A tray's drive screw needs a housing for its fixed end, taking 100 N of thrust both ways. Put the origin on the screw's axis at the housing's rear face, z towards the front.

Two 688 bearings (8 x 16 x 5 mm, inner ring 10.6 outside) go in from the rear; a 10 mm screw shoulder meets them from the front. A 3 mm plate with a 14 mm hole closes the rear, with M3 screws at x ±12, and must clamp the outer rings without play. The bed's seat lies 16.5 mm below the axis, is 14.1 mm long and 74 wide. It has M4 threads at x ±23 and, between them, a 3 mm dowel standing 5 mm up, all at mid-length. The M4 x 16 screws should enter 4.5 mm. A deck passes 10.5 mm above the axis. Liquid may drip nearby. We build 100 a year.

The block must hold the screw's axis true to the bed and leave the bearings no end play. I mill it from 6061, with the outline, bearing seat and retainer threads in one set-up.

The seat is 16 mm H7 and 9.7 mm deep for 10 mm of bearings. They stand 0.3 mm out, so the plate clamps the rings and never lands on the block. In front, a 14 mm hole leaves a 1 mm shoulder for the outer ring and clears the inner ring and the screw.

The block is 14 mm thick to fit the bed's seat, with a reamed hole of 3.02 mm for the dowel. Feet 11.5 mm high give the M4 screws their 4.5 mm of thread. The tower is 32 mm wide, so the screw heads at ±23 clear its 3.2 mm corner radii. Its top is 9.5 mm above the axis, under the deck; that leaves only 1.5 mm over the bearings.

CAD program (FreeCAD, mm):

```python
"""Fixed block."""

import FreeCAD as App
import Part
from FreeCAD import Vector

CLEAR = {2: 2.2, 3: 3.4, 4: 4.5, 5: 5.5}
DOWEL_D = 3
B688 = (8, 10.6, 16, 5)
LEAD_IN = 0.4
MILL_R = 3.2
SIDES = (-1, 1)
SHEET = 2
PAN_Z = 14
FLOOR = PAN_Z + SHEET
BED, SEAT = 6, 1
BED_TOP = FLOOR + BED
SEAT_Z = BED_TOP - SEAT
SCREW_Z = 37.5
BLOCK_BASE, BLOCK_FOOT, BLOCK_TOWER, BLOCK_TOP, BLOCK_HOLE_X = 58, 11.5, 32, 47, 23
FIXED = 14
DOWEL_SEAT = 5.5
DOWEL_SLIP = DOWEL_D + 0.02
BEARING_PROUD = 0.3  # the 688 pair stands out of its seat, so that the retainer clamps the outer rings and never lands on the block
FIXED_SEAT = 2 * B688[3] - BEARING_PROUD
RETAINER_HOLE_X = 12
RING_RELIEF = 14
DOWN = Vector(0, 0, -1)
FORE = Vector(0, -1, 0)
AFT = Vector(0, 1, 0)


def hole(place, way, d, depth):
    """A hole sunk at the place, against the given way."""
    return Part.makeCylinder(d / 2, depth, place, -way)


def chamfered(place, way, d, mouth):
    return Part.makeCone(mouth / 2, d / 2, (mouth - d) / 2, place, -way)


def pedestal(base, tower, top, thickness, hole_x):
    """A block on two feet, about the screw's axis; y is up and z = 0 its rear face."""
    seat = SEAT_Z - SCREW_Z
    foot = seat + BLOCK_FOOT
    outline = Part.makePolygon([
        Vector(-base / 2, seat, 0),
        Vector(base / 2, seat, 0),
        Vector(base / 2, foot, 0),
        Vector(tower / 2, foot, 0),
        Vector(tower / 2, top, 0),
        Vector(-tower / 2, top, 0),
        Vector(-tower / 2, foot, 0),
        Vector(-base / 2, foot, 0),
        Vector(-base / 2, seat, 0),
    ])
    block = Part.Face(outline).extrude(Vector(0, 0, thickness))
    corners = [
        e for e in block.Edges
        if abs(abs(e.CenterOfMass.x) - tower / 2) < 1e-4
        and abs(e.CenterOfMass.y - foot) < 1e-4
        and abs(e.CenterOfMass.z - thickness / 2) < 1e-4
    ]
    block = block.makeFillet(MILL_R, corners)
    return block.cut([hole(Vector(s * hole_x, foot, thickness / 2), AFT, CLEAR[4], BLOCK_FOOT) for s in SIDES])


def dowel_seat(thickness):
    """The reamed hole in a bearing block's sole, which slips over the bed's dowel."""
    place = Vector(0, SEAT_Z - SCREW_Z, thickness / 2)
    return [
        hole(place, FORE, DOWEL_SLIP, DOWEL_SEAT),
        hole(place, FORE, DOWEL_D - 0.2, DOWEL_SEAT + 0.5),
        chamfered(place, FORE, DOWEL_SLIP, DOWEL_SLIP + 2 * LEAD_IN),
    ]


housing = pedestal(BLOCK_BASE, BLOCK_TOWER, BLOCK_TOP - SCREW_Z, FIXED, BLOCK_HOLE_X)
for tool in dowel_seat(FIXED):
    housing = housing.cut(tool)
housing = housing.cut(Part.makeCylinder(RING_RELIEF / 2, FIXED))
housing = housing.cut(Part.makeCylinder(B688[2] / 2, FIXED_SEAT))  # H7 for two 688 bearings
housing = housing.cut(chamfered(Vector(0, 0, 0), DOWN, B688[2], B688[2] + 2 * LEAD_IN))
housing = housing.cut([hole(Vector(s * RETAINER_HOLE_X, 0, 0), DOWN, 3, FIXED) for s in SIDES])

result = housing.removeSplitter()
Part.show(result)
```
